- What it does: holds the support bearing of a robot's wrist in one cheek of the fork. The reducer in the other cheek sets the axis.
- Datum: the seat in the cheek, measured outward.
- Cheek: a round recess of 71 mm above the seat, and eight M3 threads on a 63 circle.
- Bearing: 25 x 37 x 7, its inner ring fixed to the wrist. The outer ring lies from 1 to 8 mm and must be free to shift along the axis.
- A shaft comes out through the middle. Its belt pulley, 26 mm across, starts at 11 mm.
- Radial load up to 900 N.
- 600 a year; under a cover, dry.

The reducer already sets the axis, and a tight fit in this cheek would fight it. The cap is therefore 69.96 mm across in a 71 mm recess: it hangs on the bearing, finds the reducer's axis, and is then clamped by eight M3 screws through a 6 mm flange.

It is turned from 7075-T6 with rim and seat in one chucking, then drilled. The bearing seat is 37.03 mm, so the outer ring slides. It runs to 8.5 mm, half a millimetre past the ring, where a lip with a 34 mm opening closes the front and lets the shaft through. The load presses on the seat with only 900 / (37 × 7) = 3.5 MPa.

Round the bearing the cap rises as a hub of 46 mm and ends at 10 mm, 1 mm short of the pulley. The screw heads stand outside this hub.

The model, in FreeCAD:

```python
"""Wrist bearing cap."""

import math
import FreeCAD as App
import Part
from FreeCAD import Vector

PILOT_PLAY = 0.04  # off the diameter of a spigot
RING_PLAY = 0.03
CLEARANCE = {3: 3.4, 4: 4.5, 5: 5.5, 6: 6.6, 8: 9, 12: 13.5}


def polar(r, angle):
    return r * math.cos(math.radians(angle)), r * math.sin(math.radians(angle))


def ring(pcd, count):
    return [polar(pcd / 2, (k + 0.5) * 360 / count) for k in range(count)]


# flat high-torque unit 17, 50 to 1, 21 N m, input shaft 8
R5_OD, R5_FLANGE, R5_PCD, R5_COUNT, R5_SCREW = 70, 6, 63, 8, 3
WRIST_BEARING = (25, 37, 7)


def spun(*corners):
    """A section (r, z) revolved about z."""
    points = [Vector(r, 0, z) for r, z in corners]
    section = Part.Face(Part.makePolygon(points + points[:1]))
    return section.revolve(Vector(0, 0, 0), Vector(0, 0, 1), 360)


CAP_SEAT = (WRIST_BEARING[1] + RING_PLAY) / 2
BEARING_CAP = ((19, 0), (34.5, 0), ((R5_OD - PILOT_PLAY) / 2, 0.5), ((R5_OD - PILOT_PLAY) / 2, R5_FLANGE), (23, R5_FLANGE), (23, 10), (17, 10), (17, 8.5), (CAP_SEAT, 8.5), (CAP_SEAT, 0.5))
BEARING_CAP_HOLES = [
    Part.makeCylinder(CLEARANCE[R5_SCREW] / 2, R5_FLANGE + 2, Vector(x, y, -1))
    for x, y in ring(R5_PCD, R5_COUNT)
]
blank = spun(*BEARING_CAP)

result = blank.cut(BEARING_CAP_HOLES)
Part.show(result)
```
